On a spraying drone's folding arm, this part joins the outer carbon tube to the hinge and takes the sleeve that locks the arm. From the vertical M4 fold pin (x = 0, and 24 mm beside the arm's axis), its neighbours are a fork with a 24 mm gap; a half-round trough on the side away from the pin, 33.6 mm across at x = 10 and widening 0.55° a side to x = 44; the closed sleeve, which starts at x = 14, with a cone 41.0 mm across there (41.6 mm if carried on to x = 10) that narrows 4° a side to x = 48, then an M36 x 2 thread from x = 52 to 66 whose 33.8 mm core must slide off outwards; and the tube, 29.9 mm outside and 27 inside, which starts at x = 13 and has a 4 mm hole at x = 22, towards the pin, that sets its angle. Leads run through the tube, a rotor at x = 373 lifts with up to 118 N, and the yearly need is 6,000.

The joint must carry 118 x 0.373 = 44 N m and still open by hand. I use glass-filled nylon, injection moulded, then bored and threaded on the lathe, so that tube and thread run true.

The tube is glued in a 30.05 mm bore, 60 mm long, which gives about 5,600 mm² of bond. A 4 mm dowel through its hole fixes the angle, and the closed sleeve covers the dowel. Outside the thread the diameter is 33.6 mm, so the sleeve's core slides over it; that leaves a 1.8 mm wall round the tube.

The back fills the trough with the same taper, and the half cone lies on the pin's side, so the sleeve presses both parts together. The knuckle is 23.6 mm high and one body with the cone. Two slots from above and below core it, with a rib between them. It is the tightest section, at an estimated 92 MPa, and must be tested. A 26 mm lip covers the tube's cut end.

CAD program (CadQuery, mm):

```python
"""Hinge tongue."""

import math
import cadquery as cq


def tan(angle):
    return math.tan(math.radians(angle))


def polar(r, angle):
    return r * math.cos(math.radians(angle)), r * math.sin(math.radians(angle))


def inset(outline, by):
    """A polygon with every side moved inward."""
    ring = [cq.Vector(*p) for p in outline]
    hand = math.copysign(1, sum(a.cross(b).z for a, b in zip(ring, ring[1:] + ring[:1])))
    moved = []
    for a, b, c in zip(ring[-1:] + ring[:-1], ring, ring[1:] + ring[:1]):
        m, n = (cq.Vector(0, 0, hand).cross(side).normalized() for side in (b - a, c - b))
        p = b + (m + n) * (by / (1 + m.dot(n)))
        moved.append((p.x, p.y))
    return moved


def drafted(outline, z0, z1, draft=1.0):
    """A prism that has the outline at z0 and leans inward towards z1."""
    wires = [
        cq.Wire.makePolygon([cq.Vector(x, y, z) for x, y in inset(outline, by)], close=True)
        for z, by in ((z0, 0), (z1, abs(z1 - z0) * tan(draft)))
    ]
    return cq.Workplane(obj=cq.Solid.makeLoft(wires, True))


def oblong(x0, x1, y0, y1):
    return [(x0, y0), (x1, y0), (x1, y1), (x0, y1)]


def spun(profile):
    """A profile of (distance along the axis, radius), turned all round X."""
    return cq.Workplane("XY").polyline(profile).close().revolve(360, (0, 0, 0), (1, 0, 0))


TUBE_D = 30
TUBE_FROM = 13
PIVOT_Y = 24
SEAT_X = 10
SLIDE_DRAFT = 0.55
LOCK_D, LOCK_TAPER, TROUGH_TO = 41.6, 4, 44  # a cone, half on each part, that the sleeve wedges shut
TROUGH_ROOT = 5  # radius with which the trough's edges leave the socket's face; they butt on the tongue's half of the cone
THREAD_D = 36
THREAD_TO = 65
TONGUE_TO = 73
TONGUE_D, TUBE_SEAT, TUBE_LEAD_IN = 33.6, TUBE_D + 0.05, 0.5
LEAD_WAY = 26  # a nylon lip keeps the leads off the tube's cut end
TUBE_PIN, TUBE_PIN_X = (4, 6), 22  # a dowel under the sleeve clocks the tube and keeps it in
KNUCKLE_H = 12
KNUCKLE_R = 7
KNUCKLE_SLOTS = [((4.5, 19.5), 6.5, 4, 58), ((10.4, 15.9), 4.8, 2.4, 0)]  # centre, length, width, angle; the rib between them ties the pin's eye to the cone
TONGUE_HOLES = [  # start, direction, diameter, depth
    ((0, PIVOT_Y, KNUCKLE_H), (0, 0, -1), 4.1, 2 * KNUCKLE_H + 1),
    ((TUBE_PIN_X, LOCK_D / 2, 0), (0, -1, 0), TUBE_PIN[0] - 0.05, 9),
]


def lock_r(x):
    return LOCK_D / 2 - (x - SEAT_X) * tan(LOCK_TAPER)


def parted(outline, high, draft=1.0):
    """A prism that leans inward both ways from a parting at z = 0."""
    return drafted(outline, 0, high, draft).union(drafted(outline, 0, -high, draft))


def trough(to):
    """The socket's trough and the tongue's back have this one taper, so that the sleeve presses them together."""
    length = to - SEAT_X
    return cq.Workplane(
        obj=cq.Solid.makeCone(
            TONGUE_D / 2,
            TONGUE_D / 2 + length * tan(SLIDE_DRAFT),
            length,
            cq.Vector(SEAT_X, 0, 0),
            cq.Vector(1, 0, 0),
        )
    )


def tongue_moulding():
    start, root, high = SEAT_X + 0.3, SEAT_X - 1.7, KNUCKLE_H - 0.2
    knuckle = [
        (SEAT_X - 0.5, PIVOT_Y),
        *[(x, PIVOT_Y + y) for x, y in (polar(KNUCKLE_R, a) for a in range(51, 234, 26))],
        (5, 9.5),
        (start + 2, 9.5),
        (start + 2, 15.5),
        (SEAT_X - 0.5, 15.7),
    ]
    edge = [(x, -0.25 - (x - SEAT_X) * tan(SLIDE_DRAFT)) for x in (TROUGH_TO + 0.3, SEAT_X + TROUGH_ROOT + 1)]  # at the parting; the draft lifts it on to the trough's edges
    beside = [(0, -30), (TROUGH_TO + 0.3, -30), *edge, (SEAT_X - 1, TROUGH_ROOT + 0.2), (0, TROUGH_ROOT + 0.2)]

    body = spun([
        (root, 0),
        (root, lock_r(root)),
        (TROUGH_TO - 1, lock_r(TROUGH_TO - 1)),
        (TROUGH_TO + 0.6, THREAD_D / 2),
        (THREAD_TO, THREAD_D / 2),
        (THREAD_TO + 1.2, TONGUE_D / 2),
        (TONGUE_TO, TONGUE_D / 2),
        (TONGUE_TO, 0),
    ])
    body = body.cut(parted(beside, 25, -1)).union(trough(TROUGH_TO + 1))
    # the cone runs on into the knuckle, as its root
    body = body.cut(parted(oblong(0, start, -30, 30), 25, -0.55).cut(parted(oblong(0, 20, 14.7, 30), high)))
    body = body.union(parted(knuckle, high))

    # Round-ended slots core the knuckle and the cone's root, from below and above.
    mouth, floor = 16, 1.5
    for (x, y), length, width, angle in KNUCKLE_SLOTS:
        core = cq.Workplane("XY", origin=(x, y, -mouth)).slot2D(length, width, angle).extrude(mouth - floor, taper=1)
        body = body.cut(core).cut(core.mirror("XY"))
    return body


# the way for the leads, then the tube's seat, bored true
bore = spun([
    (-2, 0),
    (-2, LEAD_WAY / 2 - 0.2),
    (TUBE_FROM, LEAD_WAY / 2),
    (TUBE_FROM, TUBE_SEAT / 2),
    (TONGUE_TO - TUBE_LEAD_IN, TUBE_SEAT / 2),
    (TONGUE_TO, TUBE_SEAT / 2 + TUBE_LEAD_IN),
    (TONGUE_TO, 0),
])

tongue = tongue_moulding().cut(bore)
for at, along, d, depth in TONGUE_HOLES:
    tongue = tongue.cut(
        cq.Workplane(obj=cq.Solid.makeCylinder(d / 2, depth, cq.Vector(*at), cq.Vector(*along)))
    )

result = tongue
```
